Lower end of the pipe that carries a palletizing robot's gripper.

- Datum: the face of the gripper's adapter plate, with the pipe above it.
- Adapter plate: Ø40 centring bore; four M8 × 16 screws on a 63 circle come up from below and stand 9.5 mm out of its face.
- Pipe: aluminium 6061, Ø40 with an 8 mm wall. Its end is turned to Ø32 for 8 mm, with a 2.5 mm bevel above.
- Cables and a hose pass down the pipe's Ø24 bore.
- Loads: 600 N downward in a stop, and 15 N m of bending that reverses in each pick, about 15 million times.
- The gripper is changed with hand tools.
- 200 a year.

Fifteen million reversals make the joint with the pipe the point to get right. The flange is turned from 6061, like the pipe, so that the two can be welded. Its Ø32.04 bore takes the pipe's turned end closely, 8 mm deep, and the pipe's shoulder sits on the top face. The bore runs on for 7 mm below the pipe's end, which gives room for a second weld inside. With 15 N m each way on the pipe's 5,470 mm³, the range is 5.5 MPa.

The disc is Ø85 and 11 thick. Four M8 threads go right through it, so the 9.5 mm of screw are fully used and the tips stay inside. The threads begin 27.5 mm from the axis, outside a 5 mm fillet round the pipe. A Ø39.96 pilot, 4 long, centres the adapter plate.

CAD program (CadQuery, mm):

```python
"""Pipe foot."""

import cadquery as cq

EDGE = 0.5  # lead-in chamfer
PILOT = 0.04  # a pilot is this much under its bore

TOOL_D = 85
TOOL_PILOT = 40
PIPE_TENON = 32
PIPE_FOOT = 11
PIPE_PILOT = 4
PIPE_SCREWS = 4, 8, 63, 45  # how many, thread, circle diameter and the angle of the first

count, m, circle, start = PIPE_SCREWS

# z = 0 is the face that is screwed down; the pipe's tenon comes in from the top.
flange = (
    cq.Workplane("XY")
    .circle(TOOL_D / 2)
    .extrude(PIPE_FOOT)
    .faces(">Z").edges().chamfer(1)
    .faces("<Z").edges().chamfer(EDGE)
)

pilot = (
    cq.Workplane("XY")
    .circle((TOOL_PILOT - PILOT) / 2)
    .extrude(-PIPE_PILOT)
    .faces("<Z").edges().chamfer(EDGE)
)

result = (
    flange.union(pilot)
    .faces(">Z").workplane(origin=(0, 0, 0))
    .hole(PIPE_TENON + PILOT)
    .edges(cq.selectors.RadiusNthSelector(0)).chamfer(EDGE)
    .faces(">Z").workplane(origin=(0, 0, 0))
    .polarArray(circle / 2, start, 360, count)
    .hole(m)
)
```
